The wheel carrier joins gearmotor, wheel bearings and two suspension arms. Datum: the motor's mounting face on the wheel's axis, z outwards, x down.

- Motor: boss 25 across, 2.5 high; four M4 on a 32 circle. Long screws enter from the wheel's side, through a cover on the outer end.
- Bearings: two, 24 outside, 5 wide, from z = 7 to 12 and 28 to 33. The cover's spigot, 1 long, holds them from z = 34.
- Arms: 6 mm pins along y at z = 7, x = 29 and -37. The forks' bushes leave 42.2. The pins must not turn here.
- The rim begins at z = 20; beyond that, keep within a radius of 40.

The wheel's middle is at z = 42 and takes 500 N in any direction. Sideways at the road, that puts 871 N on the lower pin. It works in water and grit, and we build 1,200 a year.

Bearings, boss and pins have to line up, so I mill one block of 6061, bore it, and anodise it for the wet.

It has two shapes in one. A flat slab, 81 by 42 and 16 thick, holds both pins and stops 4 short of the rim. A barrel, 41 across, carries on to z = 34, inside the wheel. The slab's 42 leaves the forks 0.1 each side.

A 24 mm seat runs from z = 7 to the outer end, so both bearings go in from one side. Behind it, a 22.5 bore leaves a shoulder for the first outer ring. A 25.1 recess centres the motor. Its four screws pass right through the barrel and clamp cover, knuckle and motor together.

An M4 set screw locks each pin. The lower comes from beneath, the upper from the wheel's side. The 871 N spreads over 6 x 42 mm: 3.5 MPa.

The part in CadQuery (millimetres):

```python
"""Knuckle."""

from math import cos, radians, sin
import cadquery as cq

TYRE_R = 78
PIVOT_D = 6
OUTER_X = 155
LOWER_Z = 49
UPPER_Z = 115
KNUCKLE_HALF = 21
KNUCKLE_TOP = 6
SET_SCREW_AT = 9
MOTOR_X = 148
MOTOR_PCD = 32
MOTOR_BOSS = 25
MOTOR_SCREWS = [(MOTOR_PCD / 2 * cos(radians(a)), MOTOR_PCD / 2 * sin(radians(a))) for a in (45, 135, 225, 315)]
KNUCKLE_T = 34
KNUCKLE_EARS = OUTER_X - MOTOR_X + SET_SCREW_AT
SEAT_AT = 7
BEARING_D = 24

KNUCKLE_PINS = [(TYRE_R - z, OUTER_X - MOTOR_X) for z in (LOWER_Z, UPPER_Z)]
(lower_x, lower_z), (upper_x, upper_z) = KNUCKLE_PINS
KNUCKLE_MOUTHS = [
    ("YZ", (lower_x + SET_SCREW_AT, 0, lower_z)),
    ("XY", (upper_x, 0, upper_z + SET_SCREW_AT)),
]  # of the pins' set screws

low, high = TYRE_R - LOWER_Z + SET_SCREW_AT, TYRE_R - UPPER_Z - KNUCKLE_TOP
knuckle = (
    cq.Workplane("XY")
    .center((low + high) / 2, 0)
    .rect(low - high, 2 * KNUCKLE_HALF)
    .extrude(KNUCKLE_EARS)
    .edges("|Z")
    .fillet(1)
    .union(cq.Workplane("XY").circle(KNUCKLE_HALF - 0.5).extrude(KNUCKLE_T))
)
knuckle = (
    knuckle.faces(">Z")
    .workplane(origin=(0, 0, 0))
    .cboreHole(BEARING_D - 1.5, BEARING_D, KNUCKLE_T - SEAT_AT)
    .cut(cq.Workplane("XY").circle((MOTOR_BOSS + 0.1) / 2).extrude(3))
)
knuckle = knuckle.faces(">Z").edges(cq.selectors.RadiusNthSelector(0)).chamfer(0.3)
knuckle = knuckle.cut(cq.Workplane("XY").pushPoints(MOTOR_SCREWS).circle(4.5 / 2).extrude(KNUCKLE_T))
knuckle = knuckle.cut(
    cq.Workplane("XZ").pushPoints(KNUCKLE_PINS).circle(PIVOT_D / 2).extrude(KNUCKLE_HALF, both=True)
)
knuckle = knuckle.faces("<Y or >Y").edges("%CIRCLE").chamfer(0.3)
for plane, mouth in KNUCKLE_MOUTHS:
    knuckle = knuckle.cut(cq.Workplane(plane, origin=mouth).circle(4 / 2).extrude(-SET_SCREW_AT))  # tapped M4

result = knuckle
```
